When a shuttle's lifting deck is down, it sinks into this recess in the hood. The deck is 146 x 958 mm and stops when its plate's underside is 12 mm below the upper face of the hood's shoulder sheet. From the deck's centre, its underside carries a rib 40 x 688 mm and, at x = -37 mm, y = ±451.5 to 466.5 mm, two lugs 40 mm wide, all with 6 mm fillet welds. Each lug's roller and stud reach inward to y = ±433 mm. All of these must pass through. The shoulder sheet is 2 mm thick. The frame's top edge lies 14 mm below its upper face and has M5 threads at x = 36.5 mm, y = 0 and ±230 mm. Over each thread the deck plate has a 14 mm hole, which takes in the screw's head. A trough, 54 x 702 mm inside, is welded under the recess and closes it below the rib, to keep fingers and splinters out of the drive. 400 are needed a year.

The recess is shallow and has to close the hood round the deck, so it is a folded pan of 2 mm DC01, laser-cut, welded into the hood and powder coated with it.

Inside it measures 152 x 970 mm, which leaves the deck 3 mm at the sides and 6 mm at the ends. It is 12 mm high, exactly the space between frame and shoulder sheet. Its floor therefore rests on the frame and gives the deck a solid stop. Three 6 mm holes let M5 screws hold the hood down there.

The rib passes through an opening of 54 x 702 mm, 1 mm clear of its welds all round. Each lug has an opening of 56 x 45 mm, from y = 430 to 475 mm: 2 mm beside the welds, 2.5 mm behind them and 3 mm in front of the stud. The four walls stop short of the corners, so they fold up without meeting.

The part in build123d (millimetres):

```python
"""Deck well. x and y run from the deck's centre; z = 0 is the floor's underside, 14 below the shoulder sheet's upper face."""

import math
from build123d import *

SIDES = (1, -1)
SHEET = 2  # also the inside radius of its bends
DECK_X = 247
WELL_W, WELL_L, WELL_H = 152, 970, 12
RIB_W = 40
RIB_L = 688
WELD_LEG = 6  # of the fillets round rib and lugs, which sink into the hood with them
TROUGH_W = RIB_W + 2 * WELD_LEG + 2
TROUGH_L = RIB_L + 2 * WELD_LEG + 2
AISLE_X = 325
PLATE = 10
PILLOW_H = 36.5
PARTITION_X = AISLE_X - PILLOW_H  # outer face
BAY_X = PARTITION_X - PLATE
HOOD_SCREWS_Y = (-230, 0, 230)
MODULE = 3
GEAR_TEETH = 40
PINION_TEETH = 20
IDLER_X = MODULE * (GEAR_TEETH + PINION_TEETH) / 2
CAM_X = IDLER_X + MODULE * GEAR_TEETH
CAM_Y = 432
CAM_T = 20
LUG_W = 40
LUG_T = 15
LUG_Y = 451.5
LUG_PLACES = [(CAM_X - DECK_X, s * (LUG_Y + LUG_T / 2)) for s in SIDES]  # on a deck


def folded(points, thickness, plane):
    """The section of a bent sheet whose face runs through the points; the metal lies to their right, the inside radius is one thickness."""
    points = [Vector(p) for p in points]
    rights = [(b - a).normalized().rotate(Axis.Z, -90) for a, b in zip(points, points[1:])]
    under = [p + (u + v) * (thickness / (1 + u.dot(v))) for p, u, v in zip(points, rights[:1] + rights, rights + rights[-1:])]
    face = Face(Wire.make_polygon(under + points[::-1]))
    for top, below, u, v in zip(points[1:], under[1:], rights, rights[1:]):
        inner, outer = (top, below) if u.cross(v).Z > 0 else (below, top)
        for corner, radius in ((inner, thickness), (outer, 2 * thickness)):
            face = face.fillet_2d(radius, [min(face.vertices(), key=lambda w: (Vector(w) - corner).length)])
    return plane * face


def pan(width, length, height):
    """A sheet with its four edges folded up, by its inside width and length."""
    for plane, across, along in ((Plane.XZ, width, length), (Plane.YZ, length, width)):
        section = [(-across / 2, height), (-across / 2, SHEET), (across / 2, SHEET), (across / 2, height)]
        extrude(folded(section, SHEET, plane), amount=along / 2 - SHEET - 1, both=True)


with BuildPart() as well:
    pan(WELL_W, WELL_L, WELL_H)
    with BuildSketch():
        RectangleRounded(TROUGH_W, TROUGH_L, 3)
        with Locations(*[(x, math.copysign(CAM_Y + CAM_T + 0.5, y)) for x, y in LUG_PLACES]):
            RectangleRounded(LUG_W + 2 * WELD_LEG + 4, 45, 4)  # for a lug with its welds and its roller
        with Locations(*[(BAY_X + PLATE / 2 - DECK_X, y) for y in HOOD_SCREWS_Y]):
            Circle(3)
    extrude(amount=SHEET, mode=Mode.SUBTRACT)

result = well.part
```
